This single-use frame forms 96 open-bottomed wells over four glass slides. Origin: footprint centre, bench at z = 0.

- Footprint 127.76 x 85.48 mm; flange 2.41 mm high, ledge at least 1.27 mm. A lid's 6.5 mm skirt must clear the flange.
- Wells: 12 x 8 at 9 mm pitch, centred, 0.25 ml each.
- A 107 x 72.5 x 1.2 mm seal is bonded beneath, lower face at z = 2.2. It has 4.5 x 6.5 mm holes (x, y) and 1 mm slots at x = 0 and ±27, 3.5 mm in from both long edges. The frame must set it within about 0.15 mm.
- Slides, 25 to 26 x 75 to 76.2 x 1 mm, centred at x = ±13.5 and ±40.5, are guided onto the seal and pressed with 100 N each.
- Frames stack with slides fitted.
- Grippers squeeze with 20 N.
- 4 to 50 °C, buffers and ethanol.
- 20,000 a year.

At 20,000 a year, 96 tapering wells call for injection moulding. Medical polystyrene suits buffers at 50 °C and short, cool rinses with ethanol; longer or warmer ones can craze it and need testing.

The seal puts the sealing face at z = 3.4. A height of 9.4 mm leaves 6.99 mm above the flange for the lid. Wells are 7 mm square at the mouth and narrow to 4.2 x 6.2 mm, 0.15 mm inside the seal's holes, so its adhesive stays out of the wells.

Dividers 0.7 mm thick at the seal's lower face enter the slots with 0.15 mm a side. They, end ribs and stops bound four bays of 26.3 x 76.7 mm, for the largest slide. Lead-ins guide the glass.

Ribs at most 14 mm apart tie the 1.5 mm side walls to the well block; the end walls, gripped, need testing. The channel between them avoids thick plastic.

A 0.9 mm recess fits over the deck below; slides at z = 1.2 clear it by 0.3 mm. Upright faces have draft.

CAD program (build123d, mm):

```python
"""Frame."""

from build123d import *

BASE_L, BASE_W, CORNER_R = 127.76, 85.48, 3
FLANGE_H = 2.41
BODY_L, BODY_W, HEIGHT = 122.8, 82.3, 9.4
NOTCH_L, NOTCH_W = 3.5, 2  # marks the corner of well A1
NOTCH_R, SHOULDER_R = 0.8, 2.5
DRAFT, EDGE_R = 1, 0.2
DECK, WALL, END_WALL = 2, 1.5, 2  # an end wall leads the melt from the gate to the deck and the wells
SEAT_Z, STACK_PLAY = 0.9, 0.3  # the recess that goes over the body of the frame below in a stack
COLUMNS, ROWS, PITCH = 12, 8, 9
WELL, WELL_R, WELL_DEPTH = 7, 0.5, 6
FOOT_L, FOOT_W, FOOT_SLOPE_X, FOOT_SLOPE_Y = 4.2, 6.2, 35, 8
SLIDES, SLIDE_PITCH = 4, 3 * PITCH
BAY_L, BAY_W = 76.7, 26.3
GASKET_L = 107
GASKET_W = 72.5
GASKET_T = 1
SLOT_L = 3.5
PILOT_PLAY = 0.3
TAPE_T = 0.1
SEAL_Z = HEIGHT - WELL_DEPTH
GASKET_Z = SEAL_Z - TAPE_T - GASKET_T
BOND_Z = GASKET_Z - TAPE_T
BLOCK_L, BLOCK_W, BLOCK_R, ROOT_R = 109, 73, 1.5, 0.5
RIB_TIP, RIB_DRAFT, RIB_ROOT_R = 0.8, 0.5, 0.4
END_RIB_PITCH, STOP_PITCH = 7 * PITCH, 14  # a nail or lifter goes between the two stops at a slide's end
LEAD_IN, DIVIDER_LEAD_IN, PILOT_LEAD_IN = 21, 9, 45  # degrees; the first is 0.5 wide


def body_outline(end_inset=0, inset=0):
    """The plan of the body above the flange, with the notch at A1."""
    x, y, r = BODY_L / 2 - end_inset, BODY_W / 2 - inset, CORNER_R - inset
    corners = {(-x, -y): r, (x, -y): r, (x, y): r, (NOTCH_L - x, y): NOTCH_R,
               (NOTCH_L - x, y - NOTCH_W): NOTCH_R, (-x, y - NOTCH_W): SHOULDER_R - inset}
    with BuildSketch() as plan:
        Polygon(*corners, align=None)
        for corner, radius in corners.items():
            fillet(plan.vertices().sort_by_distance(Vector(corner))[0], radius)
    return plan.sketch


def drafted(plan, height, angle=DRAFT):
    """A sketch extruded with draft: a positive angle narrows it upward."""
    with BuildPart() as prism:
        extrude(plan.sketch, amount=height)
        draft(prism.faces().filter_by(Plane.XY, reverse=True), Plane.XY.offset(plan.sketch.vertices()[0].Z), angle)
    return prism.part


def funnel(plan, height, angle_x, angle_y):
    """A rectangle extruded with a draft for each pair of sides: a positive angle narrows it upward."""
    with BuildPart() as prism:
        extrude(plan.sketch, amount=height)
        for axis, angle in ((Axis.X, angle_x), (Axis.Y, angle_y)):
            draft(prism.faces().filter_by(axis), Plane.XY.offset(plan.sketch.vertices()[0].Z), angle)
    return prism.part


def pocket(size_x, size_y, lead_x, lead_y):
    """A room between the ribs: it has its size at the seal's lower face, and its lead-ins run from there to the ribs' tips."""
    with BuildPart() as room:
        with BuildSketch(Plane.XY.offset(BOND_Z)) as guide:
            Rectangle(size_x, size_y)
        add(drafted(guide, SEAL_Z - BOND_Z, RIB_DRAFT))
        add(funnel(guide, SEAT_Z - BOND_Z, lead_x, lead_y))
    return room.part


def ribs():
    """Dividers, end stops and end ribs, which hold each slide at its four corners."""
    with BuildPart() as grid:
        with BuildSketch(Plane.XY.offset(SEAT_Z)) as tips:
            with GridLocations(SLIDE_PITCH, 0, SLIDES - 1, 1):
                Rectangle(RIB_TIP, BASE_W)
            with GridLocations(SLIDE_PITCH, 0, SLIDES, 1), GridLocations(STOP_PITCH, 0, 2, 1):
                Rectangle(RIB_TIP, BASE_W)
            with GridLocations(0, END_RIB_PITCH, 1, 2):
                Rectangle(BASE_L, RIB_TIP)
        add(drafted(tips, HEIGHT - SEAT_Z, -RIB_DRAFT))
        add(pocket(GASKET_L + PILOT_PLAY, GASKET_W - 2 * (SLOT_L - PILOT_PLAY), LEAD_IN, PILOT_LEAD_IN), mode=Mode.SUBTRACT)
        bay = pocket(BAY_W, BAY_L, DIVIDER_LEAD_IN, LEAD_IN)
        with GridLocations(SLIDE_PITCH, 0, SLIDES, 1):
            add(bay, mode=Mode.SUBTRACT)
    return grid.part


def underside():
    """The room under the frame: the stacking recess, and the channel round the well block and between the ribs."""
    with BuildPart() as room:
        with BuildSketch() as recess:
            RectangleRounded(BODY_L + STACK_PLAY, BODY_W + STACK_PLAY, CORNER_R)
        add(drafted(recess, SEAT_Z))
        fillet(room.edges().group_by(Axis.Z)[-1], EDGE_R)
        with BuildSketch(Plane.XY.offset(SEAT_Z)) as channel:
            add(body_outline(END_WALL, WALL))
        add(drafted(channel, HEIGHT - DECK - SEAT_Z))
        with BuildSketch(Plane.XY.offset(SEAL_Z)) as block:  # the sealing face
            RectangleRounded(BLOCK_L, BLOCK_W, BLOCK_R)
        add(drafted(block, WELL_DEPTH, -DRAFT), mode=Mode.SUBTRACT)
        fillet(room.edges().group_by(Axis.Z)[-1], ROOT_R)
        add(ribs(), mode=Mode.SUBTRACT)
        flanks = room.faces().filter_by(lambda face: face.bounding_box().size.Z > HEIGHT - DECK - SEAT_Z - ROOT_R / 2)
        fillet(flanks.edges().filter_by_position(Axis.Z, HEIGHT - DECK - ROOT_R, HEIGHT), RIB_ROOT_R)
    return room.part


def well():
    with BuildPart() as room:
        with BuildSketch(Plane.XY.offset(SEAL_Z)) as foot:
            Rectangle(FOOT_L, FOOT_W)
        add(funnel(foot, WELL_DEPTH, -FOOT_SLOPE_X, -FOOT_SLOPE_Y))
        fillet(room.edges().filter_by(Plane.XY, reverse=True), WELL_R)
        with BuildSketch(Plane.XY.offset(HEIGHT)) as mouth:
            RectangleRounded(WELL, WELL, WELL_R)
        add(drafted(mouth, -WELL_DEPTH, -DRAFT), mode=Mode.INTERSECT)
    return room.part


with BuildPart() as frame:
    with BuildSketch() as flange:
        RectangleRounded(BASE_L, BASE_W, CORNER_R)
    add(drafted(flange, FLANGE_H))
    fillet(frame.edges().group_by(Axis.Z)[-1], EDGE_R)
    with BuildSketch(Plane.XY.offset(FLANGE_H)) as body:
        add(body_outline())
    add(drafted(body, HEIGHT - FLANGE_H))
    fillet(frame.edges().group_by(Axis.Z)[-1], EDGE_R)
    add(underside(), mode=Mode.SUBTRACT)
    one_well = well()
    with GridLocations(PITCH, PITCH, COLUMNS, ROWS):
        add(one_well, mode=Mode.SUBTRACT)

result = frame.part
```
